A 7 mm cable leaves the top of a servo motor's plastic encoder cover, and this piece must house the rubber bush round it and press it tight against splashes (IP44). It stands in a flat, shallow seat of 22.2 x 20.2 mm with rounded corners, which is the datum; the cable rises square from the seat's centre, and the bush round it is 11 mm across, has a 7 mm bore and stands 10.4 mm high. The cover is of glass-filled PBT, the surroundings reach about 92 C, the space above is free for 24 mm, and 30,000 pieces are made a year.

The joint to the cover must be tight for good, so I weld it by ultrasound. That calls for the cover's own plastic, PBT-GF30 V0. It also calls for a ridge that melts: a flat rim would weld in patches and could leak. So the 1.9 mm wide rim has a pointed ridge all round, 0.5 mm high and 1 mm wide at its foot. Until it melts, this ridge holds the plinth up out of the shallow seat, so the welding fixture must centre the boss.

The boss is a hollow box, 12 mm high with 1.6 mm walls and roof. The roof's underside lies at 10.4 mm and holds the bush down. Its hole is 7.4 mm, which passes the cable but not the rubber.

A collar 5 mm deep hangs from the roof round the bush. Its bore is 10.3 mm, so it presses the 11 mm bush in by 0.35 mm all round, or 17 percent of the rubber's 2 mm wall. A small lead-in at its mouth lets the bush enter. The collar is 1.2 mm thick and stands free of the box walls, which avoids a solid block that would sink.

A plinth, 22 x 20 mm and 3 mm high, locates in the seat with 0.1 mm of play. Everything opens towards the welded rim, so the mould needs no slide.

The part in CadQuery (millimetres):

```python
"""Cable boss."""

import math
import cadquery as cq

LEAD_IN = 0.3
DRAFT = 1
LONG_DRAFT = 0.6
BOSS_W = 21.4
BOSS_L = 19.4
BOSS_TOP = 32.5
BOSS_SEAT, BOSS_WALL, BOSS_EDGE, PLINTH, PLINTH_H = 20.5, 1.6, 1.5, 0.3, 3
BOSS_H = BOSS_TOP - BOSS_SEAT
CABLE_HOLE = 7.4
BUSH_D = 11
BUSH_SQUEEZE = 0.35
COLLAR_H, COLLAR_WALL = 5, 1.2
RIDGE_H = 0.5  # its foot is twice as wide


def slope(angle):
    return math.tan(math.radians(angle))


def drafted_block(width, length, radius, height):
    """A block with rounded corners that narrows upwards from z = 0."""
    outline = cq.Sketch().rect(width, length).vertices().fillet(radius)
    return cq.Workplane("XY").placeSketch(outline).extrude(height, taper=DRAFT)


deep = BOSS_H - BOSS_WALL
boss = (
    drafted_block(BOSS_W, BOSS_L, BOSS_EDGE, BOSS_H)
    .faces(">Z")
    .edges()
    .fillet(BOSS_EDGE - 0.3)
    .union(drafted_block(BOSS_W + 2 * PLINTH, BOSS_L + 2 * PLINTH, BOSS_EDGE + PLINTH, PLINTH_H))
    .cut(drafted_block(BOSS_W - 2 * BOSS_WALL, BOSS_L - 2 * BOSS_WALL, 0.8, deep))
)

# collar that squeezes the bush onto the cable
grip, lean, mouth = BUSH_D / 2 - BUSH_SQUEEZE, COLLAR_H * slope(LONG_DRAFT), deep - COLLAR_H
collar = (
    cq.Workplane("XZ")
    .polyline([
        (grip, deep),
        (grip + COLLAR_WALL, deep),
        (grip + COLLAR_WALL - lean, mouth),
        (grip + lean + LEAD_IN, mouth),
        (grip + lean, mouth + LEAD_IN),
    ])
    .close()
    .revolve(360, (0, 0, 0), (0, 1, 0))
)
cable_hole = cq.Workplane("XY").circle(CABLE_HOLE / 2).extrude(BOSS_H + 1)
boss = boss.union(collar).cut(cable_hole)

# Ridge that melts in the weld: a triangle led round the middle of the rim, point down, with its base sunk 0.2 into the rim
rim_x, rim_y = (BOSS_W + PLINTH - BOSS_WALL) / 2, (BOSS_L + PLINTH - BOSS_WALL) / 2
side_x, side_y = rim_x - BOSS_EDGE, rim_y - BOSS_EDGE
rim_middle = (
    cq.Workplane("XY")
    .moveTo(-side_x, -rim_y)
    .lineTo(side_x, -rim_y)
    .tangentArcPoint((rim_x, -side_y), relative=False)
    .lineTo(rim_x, side_y)
    .tangentArcPoint((side_x, rim_y), relative=False)
    .lineTo(-side_x, rim_y)
    .tangentArcPoint((-rim_x, side_y), relative=False)
    .lineTo(-rim_x, -side_y)
    .tangentArcPoint((-side_x, -rim_y), relative=False)
    .wire()
)
ridge = (
    cq.Workplane("YZ", origin=(-side_x, -rim_y, 0))
    .polyline([(0, -RIDGE_H), (RIDGE_H + 0.2, 0.2), (-RIDGE_H - 0.2, 0.2)])
    .close()
    .sweep(rim_middle, transition="transformed")
)

result = boss.union(ridge)
```
